This arm carries the left drive wheel and front caster of an indoor carrier and rocks 3° each way; 200 are needed a year. Positions are from the wheel's axle.

The gearbox, 59.8 mm round, bolts on from inboard: pilot 40 mm, four M5 on 52 mm, 13 mm deep. The tyre's inner face is 14 mm outboard of the gearbox's mounting face; the wheel is hollow within 140 mm diameter. All other joints are centred 2.7 mm inboard of that face. The 12 mm pivot pin, in two flanged bushes of 14 mm outside diameter, lies 112 mm ahead and 30 mm below, with a floor 15 mm under it and a roof 37 mm over it. The caster's mounting plate meets the arm 19.5 mm above the axle, with M6 threads 236 and 304 mm ahead. An upright 10 mm stop pin stands 70 mm behind, its buffers 21.3 mm below and 15 mm above. Wheel load reaches 280 N, caster load 300 N.

The caster load bends the arm most: taken at the caster's swivel axis, 300 N x 158 mm = 47 N m at the pivot. In 25.4 mm aluminium plate, with the section there at least 34 mm high and bored 14 mm, that is about 16 MPa. Strength is ample; the joints set the sizes.

Full plate thickness would not fit between gearbox face and tyre. A 61 mm pocket, 15.4 mm deep, therefore sinks the gearbox into the arm and leaves a 10 mm web for its screws. The outer face then clears the tyre by 4 mm.

The eye reaches 12 mm below the pivot, which leaves 3 mm above the floor. The tail is 16 mm high, so the buffers stop it at 3°. Its 16 mm hole gives the stop pin room as the arm tilts, and the plate still leaves 4.7 mm on each side.

The outline, bores and slot are milled from the flat; the slot saves about 54 g. Only the stop and caster screw holes are drilled from the edge.

The model, in OpenSCAD:

```openscad
// Left swing arm. z = 0 is the gearbox's side.

$fn = 96;
eps = 0.01;

SIDES = [-1, 1];
THICK = 3.04;
CLEAR_5 = 5.5;
CLEAR_6 = 6.6;
WHEEL_D = 180;
AXLE_Z = WHEEL_D / 2;
GEAR_FACE = 216;
GEAR_PILOT = 40;
GEAR_PCD = 52;
ARM_X1 = 226;
ARM_T = 25.4;
ARM_X0 = ARM_X1 - ARM_T;
PIVOT_Y = -112;
PIVOT_Z = 60;
SWING = 3;
ARM_RING_R = 36;
ARM_EYE_R = 12;
ARM_WAIST = 22;
ARM_TAIL = 86;
ARM_TAIL_H = 16;
ARM_FILLET = 10;
ARM_POCKET = 61;
ARM_SLOT_Y = -62;
ARM_SLOT_Z = 77;
ARM_SLOT_L = 44;
ARM_SLOT_W = 20;
ARM_SLOT_LEAN = 14;
ARM_STOP_HOLE = 16;
ARM_KNEE_Y = -200;
ARM_KNEE_TOP_Y = -196;
ARM_NOSE_H = 21;
SHOE_T = 9.53;
SHOE_L = 84;
SHOE_SCREW = 34;
BUSH_OD = 14;
STOP_PIN_Y = 70;
STOP_PIN_L = 70;
STOP_WASHER_T = 2;
BUFFER_D = 22;
BUFFER_T = 8;
TAIL_LIFT = (STOP_PIN_Y + BUFFER_D / 2 - PIVOT_Y) * tan(SWING);
TRAY_Z0 = 42;
FLOOR = TRAY_Z0 + THICK;
CASTER_Y = 270;
CASTER_H = 100;
BUMP_Z = FLOOR + STOP_PIN_L - STOP_WASHER_T - BUFFER_T;
TAIL_Z = round((BUMP_Z - TAIL_LIFT - ARM_TAIL_H / 2) * 10) / 10;
ARM_NOSE_Z = CASTER_H + SHOE_T;
END_FILLET = 2;
BORE_CHAMFER = 0.4;

SHOE_SCREWS = [for (j = SIDES) -CASTER_Y + j * SHOE_SCREW];


module ring(pcd, count, start = 45) {
    for (k = [0 : count - 1])
        rotate(start + k * 360 / count) translate([pcd / 2, 0]) children();
}

// Points of the arc of radius r that rounds corner p between neighbours a and b.
function corner(a, p, b, r, steps = 24) =
    r == 0 ? [p] :
    let (
        u = (a - p) / norm(a - p),
        v = (b - p) / norm(b - p),
        half = acos(u * v) / 2,
        c = p + (u + v) / norm(u + v) * r / sin(half),
        from = p + u * r / tan(half) - c,
        a0 = atan2(from[1], from[0]),
        sweep = sign(cross(-u, v)) * (180 - 2 * half)
    )
    [for (i = [0 : steps]) c + r * [cos(a0 + sweep * i / steps), sin(a0 + sweep * i / steps)]];

// Each point is [x, y, corner radius].
module rounded_polygon(pts) {
    n = len(pts);
    xy = [for (p = pts) [p[0], p[1]]];
    polygon([for (i = [0 : n - 1])
        each corner(xy[(i + n - 1) % n], xy[i], xy[(i + 1) % n], pts[i][2])]);
}

// Seen from the robot's left, about the axle: x runs rearward and y up.
module arm_outline() {
    nose = -CASTER_Y - SHOE_L / 2;
    top = ARM_NOSE_Z + ARM_NOSE_H;
    belly = PIVOT_Z - ARM_EYE_R;
    lower = [
        [nose, ARM_NOSE_Z, END_FILLET],
        [ARM_KNEE_Y, ARM_NOSE_Z, ARM_FILLET],
        [PIVOT_Y - ARM_EYE_R, belly, ARM_FILLET],
        [PIVOT_Y + ARM_EYE_R, belly, ARM_FILLET],
        [0, AXLE_Z - ARM_RING_R, 0]
    ];
    upper = [
        [0, AXLE_Z + ARM_RING_R, 0],
        [-ARM_RING_R / 2, AXLE_Z + ARM_RING_R, ARM_FILLET],
        [PIVOT_Y, PIVOT_Z + ARM_WAIST, ARM_FILLET],
        [ARM_KNEE_TOP_Y, top, ARM_FILLET],
        [nose, top, END_FILLET]
    ];
    difference() {
        union() {
            translate([0, -AXLE_Z]) rounded_polygon(concat(lower, upper));
            // ring and tail, with the inner corners between them filleted
            offset(r = -ARM_FILLET) offset(delta = ARM_FILLET) {
                circle(ARM_RING_R);
                translate([0, TAIL_Z - AXLE_Z - ARM_TAIL_H / 2])
                    offset(r = END_FILLET) offset(delta = -END_FILLET)
                        square([ARM_TAIL, ARM_TAIL_H]);
            }
        }
        translate([ARM_SLOT_Y, ARM_SLOT_Z - AXLE_Z]) rotate(ARM_SLOT_LEAN)
            hull()
                for (i = SIDES)
                    translate([i * (ARM_SLOT_L - ARM_SLOT_W) / 2, 0]) circle(d = ARM_SLOT_W);
    }
}

// Bore from z0 to the outer face, chamfered at both ends.
module bore(d, z0 = 0) {
    c = BORE_CHAMFER;
    translate([0, 0, z0 - eps]) {
        cylinder(d = d, h = ARM_T - z0 + 2 * eps);
        cylinder(r1 = d / 2 + c + eps, r2 = d / 2, h = c + eps);
    }
    translate([0, 0, ARM_T - c])
        cylinder(r1 = d / 2, r2 = d / 2 + c + eps, h = c + eps);
}

// Hole up through the arm's edge, at mid thickness.
module edge_hole(x, d) {
    translate([x, 0, ARM_T / 2]) rotate([90, 0, 0]) cylinder(d = d, h = 200, center = true);
}

module arm() {
    pocket_depth = GEAR_FACE - ARM_X0;
    difference() {
        linear_extrude(ARM_T) arm_outline();
        translate([0, 0, -eps]) cylinder(d = ARM_POCKET, h = pocket_depth + eps);
        bore(GEAR_PILOT, pocket_depth);
        ring(GEAR_PCD, 4)
            translate([0, 0, -eps]) cylinder(d = CLEAR_5, h = ARM_T + 2 * eps);
        translate([PIVOT_Y, PIVOT_Z - AXLE_Z, 0]) bore(BUSH_OD);
        edge_hole(STOP_PIN_Y, ARM_STOP_HOLE);
        for (y = SHOE_SCREWS) edge_hole(y, CLEAR_6);
    }
}

arm();
```
